- Job: pass the force of a pipette's return spring to a clip on the shaft that lifts its pistons.
- The shaft is 3.99 mm in diameter.
- The spring has 0.55 mm wire, 8 mm outside and 6.9 mm inside. It pushes up with 4.1 to 6.5 N, always loaded.
- The retaining clip is 7 mm outside, with a 2.6 mm opening on one side. Its underside sits 1 mm above the spring's upper end.
- All of this moves up and down 19.9 mm inside a plastic tube whose bore is 8.4 mm at its foot and widens upward. At the lowest point the spring is 13.8 mm long.
- The pipette is steam sterilised at 121 °C with the spring in place.
- Quantity: 5,000 a year.

Without a seat, the 7 mm clip would overlap a spring of 6.9 mm inside diameter by only 0.05 mm a side, and by nothing at its opening. A flange 8 mm across and 1 mm thick covers the whole wire and bridges that opening.

The spring never lets go, even in the steriliser, so the plastic must not creep at 121 °C. PEI stays stiff well above that. It is injection moulded and parted on the flange, and a core forms the hub and bore.

- **Hub:** 6.5 mm across and 2.5 mm long, it reaches into the spring and centres it with 0.2 mm a side. It narrows to 6.3 mm at its end, which leads it into the coil.
- **Bore:** 4.2 mm, opening to 4.28 mm below. It slips over the shaft without a press fit, as the clip takes the load.
- **Outside:** the flange is no wider than the spring, so it stays clear of the tube.

CAD program (FreeCAD, mm):

```python
"""Spring seat."""

import FreeCAD as App
import Part
from FreeCAD import Vector

PLAY = 0.1
SHAFT_D = 4
SPRING_SEAT_D = 8
SPRING_SEAT_T = 1
SPRING_HUB_D = 6.5
SPRING_HUB_L = 2.5


def revolved(*points):
    """A solid about Z from its half section (radius, height)."""
    corners = [Vector(x, 0, z) for x, z in points]
    section = Part.Face(Part.makePolygon(corners + corners[:1]))
    return section.revolve(Vector(0, 0, 0), Vector(0, 0, 1), 360)


bore, hub, r = SHAFT_D / 2 + PLAY, SPRING_HUB_D / 2, SPRING_SEAT_D / 2

result = revolved((bore + 0.04, -SPRING_HUB_L), (hub - 0.1, -SPRING_HUB_L), (hub, 0), (r, 0), (r, SPRING_SEAT_T), (bore, SPRING_SEAT_T))
Part.show(result)
```
